- Moving tool of an ironworker's notcher. It cuts a notch, at least 45 wide and 80 deep, into the edge of 8 mm mild steel plate.
- Datum: the flat seat under the slide's arm. Lengths run from the notch's open end to its closed end.
- Seat: 90 long, with M12 threads, 24 deep, at 32 and 58. Two 12 mm dowels at 11 and 79 stand out 14.
- Fixed knives: two side knives 50.4 apart, and an end knife at 90.2. The cutting gap is to be 0.2 on each of the three sides.
- Knife edges: 79 below the seat at the top of the stroke, 43 at the bottom. The whole edge must pass them.
- Load: size for 600 kN upward. The end knife also pushes the blade toward the open end.
- Scale and grinding dust settle on it. The edge is reground.
- 200 blades a year.

Cut all at once, a full notch would take (90 + 90 + 50) × 8 × 360 = 662 kN, more than the 600 allowed. So the lower face is raked by 4 mm: 48 mm below the seat at the closed end, 44 at the open end. I estimate 530 kN, still to be tested. At the bottom of the stroke the edge is 1 to 5 mm past the knives.

- **Body:** a solid block, 90 × 50 mm, which leaves 0.2 mm to each knife. The seat bears 600,000 / 3,990 = 150 N/mm².
- **Screws:** two counterbores from below leave 30 mm of steel over the heads, which lie at least 3 mm inside the cutting face. Their floors have R0.76 corners, so that hardening doesn't crack them.
- **Dowel sockets:** 15 mm deep. The end knife's push has no partner on the other side, and the dowels take it.

D2 keeps its edge. The blade is milled soft, hardened to 58 HRC and ground all over.

CAD program (FreeCAD, mm):

```python
"""Notch blade."""

import FreeCAD as App
import Part
from FreeCAD import Vector

CLEAR = {4: 4.5, 5: 5.5, 6: 6.6, 8: 9, 10: 11, 12: 13.5, 16: 17.5, 20: 22}
CAP_HEAD = {5: (8.5, 4), 6: (10, 5), 8: (13, 6), 10: (16, 8), 12: (18, 10), 16: (24, 14)}  # ISO 4762: head, key
DOWEL_GRIP = 0.02
SLIDE_T = 50
SLIDE_FACE = SLIDE_T / 2
NOTCH_X, NOTCH_SEAT_Z, NOTCH_EDGE_Z, NOTCH_SCREWS_X = (218, 308), 1407, (1363, 1359), (250, 276)
NOTCH_DOWELS_X = (229, 297)
TOOL_DOWEL = (12, 32)
DOWEL_SEAT = 18
DOWEL_SOCKET = TOOL_DOWEL[1] - DOWEL_SEAT + 1
SCREW_GRIP, QUENCH_R = 30, 0.762  # steel under the heads of the blade's screws; the corner round them
UP = Vector(0, 0, 1)
DOWN = Vector(0, 0, -1)


def drill(shape, mouths, way, diameter, depth):
    return shape.cut([Part.makeCylinder(diameter / 2, depth, mouth, way) for mouth in mouths])


def counterbore(shape, mouths, way, size, sink, depth):
    """Holes for ISO 4762 screws."""
    shape = drill(shape, mouths, way, CLEAR[size], depth)
    return drill(shape, mouths, way, CAP_HEAD[size][0] + 2, sink)


heel, toe = (z - NOTCH_SEAT_Z for z in NOTCH_EDGE_Z)
length = NOTCH_X[1] - NOTCH_X[0]
corners = [(0, 0), (0, heel), (length, toe), (length, 0), (0, 0)]
profile = Part.makePolygon([Vector(x, -SLIDE_FACE, z) for x, z in corners])
blade = Part.Face(profile).extrude(Vector(0, SLIDE_T, 0))
screws = [Vector(x - NOTCH_X[0], 0, toe) for x in NOTCH_SCREWS_X]
blade = counterbore(blade, screws, UP, 12, -toe - SCREW_GRIP, -toe)
floors = [
    e
    for e in blade.Edges
    if isinstance(e.Curve, Part.Circle)
    and abs(e.Curve.Center.z + SCREW_GRIP) < 0.1
    and e.Curve.Radius > CLEAR[12] / 2 + 0.1
]
blade = blade.makeFillet(QUENCH_R, floors)
dowels = [Vector(x - NOTCH_X[0], 0, 0) for x in NOTCH_DOWELS_X]
blade = drill(blade, dowels, DOWN, TOOL_DOWEL[0] + DOWEL_GRIP, DOWEL_SOCKET)

result = blade
Part.show(result)
```
